- Job: hide and shield the outer end of the ankle pivot on a gait trainer, and leave no edge to catch on clothes.
- Datum: ankle axis, on the fork's outer face.
- Fork face: tapers from 66 mm wide at 27 mm below the axis to 32 mm wide at 26 above. It has M3 threads, 5.5 mm deep, at 14.5 mm to each side and 8 above, and on the centre line 17 below.
- Pivot end: a 15 mm washer and a screw head on the axis, 6.2 mm proud.
- A second cover begins 28.5 mm below the axis.
- The shank's shell ends 32 mm above the axis at its shortest, while the foot turns 15 degrees up and 25 down.
- Knocks against furniture, and wiping with disinfectant.
- One design for both legs; 100 a year.

A shallow box in PA12, printed from powder, needs no mould at 100 a year and stands knocks. It is tumbled smooth and painted all over.

Its outline follows the fork's taper and ends 26 mm below the axis, which leaves a 2.5 mm gap to the lower cover. The top corners are rounded to 6 mm. They then reach about 29 mm from the axis and pass under the shank's shell as the foot turns.

It stands 12 mm off the fork, with a 2.5 mm outer wall. That leaves 3.3 mm over the pivot's screw head. A 2 mm bevel runs round the outer edge.

Three 9 mm bosses reach down to the fork, so the screws clamp solid nylon instead of bending the wall. The heads sit 4.5 mm deep, and M3 × 12 screws get 4.5 mm of thread. Left and right halves are alike, so one piece fits both ankles.

The part in CadQuery (millimetres):

```python
"""Upper ankle cover. The ankle axis is at x = y = 0, with y up; z runs outward, and the fork's outer face lies at z = 32."""

import cadquery as cq

CLEARANCE = {2.5: 2.9, 3: 3.4, 4: 4.5, 5: 5.5, 6: 6.6, 8: 9}
ANKLE_Z, ANKLE_COVER_Z, ANKLE_COVER_BEVEL = (-3, 32), 44, 2
FORK_TOP = 26
ANKLE_SEAM = -27
FORK_HALF = (16, 33)
UPPER_COVER_SCREWS = [(-14.5, 8), (14.5, 8), (0, -17)]


def outline(bottom, top):
    """A symmetric outline from its right half; the third number rounds that corner."""
    (x1, y1, r1), (x2, y2, r2) = bottom, top
    return (
        cq.Sketch()
        .polygon([(x1, y1), (x2, y2), (-x2, y2), (-x1, y1), (x1, y1)])
        .vertices("<Y")
        .fillet(r1)
        .reset()
        .vertices(">Y")
        .fillet(r2)
        .reset()
    )


shape = outline((FORK_HALF[1], ANKLE_SEAM + 1, 3), (FORK_HALF[0], FORK_TOP, 6))
room = outline((29, -23, 2), (14, 23, 4))
screw_places = UPPER_COVER_SCREWS

base = cq.Workplane("XY", origin=(0, 0, ANKLE_Z[1]))
room_depth = ANKLE_COVER_Z - 2.5 - ANKLE_Z[1]
bosses = base.pushPoints(screw_places).circle(9 / 2).extrude(room_depth)
pocket = base.placeSketch(room).extrude(room_depth).cut(bosses)

cover = (
    base.placeSketch(shape)
    .extrude(ANKLE_COVER_Z - ANKLE_Z[1])
    .faces(">Z")
    .edges()
    .chamfer(ANKLE_COVER_BEVEL)
    .cut(pocket)
    .faces(">Z")
    .workplane(origin=(0, 0, ANKLE_COVER_Z))
    .pushPoints(screw_places)
    .cboreHole(CLEARANCE[3], 6, 4.5)
)

result = cover
```
